In a cylinder that helps a robot's shoulder, oil pulls the piston inward. This part carries that pull to an eye on the arm. The datum is the piston's front face; ahead is toward the eye.

- Piston: 36 mm thick, bore 27 mm, with an O-ring of 27 mm inside diameter in its bore. A nut M24x2, 21.5 mm high, clamps it from behind with 80 kN.
- Rod guide: bore 36.04 mm, with seal and wiper. Over the stroke it touches the part from 21 to 273 mm ahead.
- Eye: thread M27x2, 40 mm deep, its face 360 mm ahead.
- The eye's end goes through the guide first, and no edge may cut the seals.
- Pull: 34 kN at full lean, 40 kN when hot, 51 kN at relief pressure. No push.
- It must be held against turning while the nut is tightened.
- 300 a year.

The rod is only pulled, so buckling does not count; threads and seals decide. It is turned from C45, 458 mm long.

The sliding length is 36 mm across, ground and hard chromed, and runs from the piston to 329 mm, well past the guide's 273. Its shoulder stops the piston on a 27 mm spigot. The nut's 80 kN are twice the hot pull, so the piston never lifts. The tightest section is the 21 mm relief behind the M24 thread: 80,000 / 346 = 231 MPa, below the roughly 305 MPa at which normalised C45 yields. At the eye's thread the relief is 24 mm, and sees 112 MPa at relief pressure.

Both ends are thinner than what follows, and cones of about 16° lead up to the spigot and the sliding length, so O-ring and rod seals slide on unhurt. On the 32 mm neck two flats, 27 mm across, take a spanner. They lie outside the chromed length.

The model, in build123d:

```python
"""Piston rod. z runs ahead, toward the eye; the piston's front face, the datum, is at z = 186."""

import math
from build123d import *

HERE = Location()


def spaced(count, pitch, middle=0.0):
    return [middle + (k - (count - 1) / 2) * pitch for k in range(count)]


SHOULDER_Y, SHOULDER_Z = 330, 650
TAIL_Y = -490
TAIL_Z = 590
CRANK = 190
BALANCER_LENGTH = math.hypot(SHOULDER_Z - TAIL_Z, SHOULDER_Y - TAIL_Y) - CRANK


def spun(profile, place=HERE):
    """The solid that a profile of (radius, z) sweeps about the z of place."""
    return place * Solid.revolve(Face(Wire.make_polygon([(r, 0, z) for r, z in profile])), 360, Axis.Z)


def turn(profile, place=HERE, mode=Mode.ADD):
    add(spun(profile, place), mode=mode)


def block(xs, ys, zs, place=HERE, mode=Mode.ADD):
    add(place * Pos(xs[0], ys[0], zs[0]) * Solid.make_box(xs[1] - xs[0], ys[1] - ys[0], zs[1] - zs[0]), mode=mode)


def diameters(d):
    """At the start and the end of a step; a cone is given by both."""
    return d if isinstance(d, tuple) else (d, d)


def stepped(start, *steps, edge=0.5):
    """The profile of a shaft from its start and the (diameter, end) of each step, with a lead-in at both ends."""
    side, z = [], start
    for d, end in steps:
        a, b = diameters(d)
        side, z = [*dict.fromkeys([*side, (a / 2, z), (b / 2, end)])], end
    return [(0, start), (side[0][0] - edge, start), (side[0][0], start + abs(edge)), *side[1:-1], (side[-1][0], z - abs(edge)), (side[-1][0] - edge, z), (0, z)]


ROD_D = 36
PISTON, PISTON_BORE, PISTON_THREAD, ROD_THREAD, ROD_NECK, ROD_FLATS = (150, 186), 27, 24, 27, 32, 27
ROD_END = round(BALANCER_LENGTH) - 50
ROD = (PISTON[0] - 26, (PISTON_THREAD, PISTON[0] - 2), (PISTON_THREAD - 3, PISTON[0] + 2), ((PISTON_THREAD, PISTON_BORE - 0.04), PISTON[0] + 7), (PISTON_BORE - 0.04, PISTON[1]),
       (ROD_D - 0.06, ROD_END - 67), ((ROD_D - 0.06, ROD_NECK), ROD_END - 60), (ROD_NECK, ROD_END - 36), (ROD_THREAD - 3, ROD_END - 32), (ROD_THREAD, ROD_END))
FLATS_SPAN = (ROD_END - 59, ROD_END - 42)

with BuildPart() as p:
    turn(stepped(*ROD))
    for side in (HERE, Rot(0, 0, 180)):
        block((ROD_FLATS / 2, ROD_D), spaced(2, ROD_D), FLATS_SPAN, side, Mode.SUBTRACT)

result = p.part
```
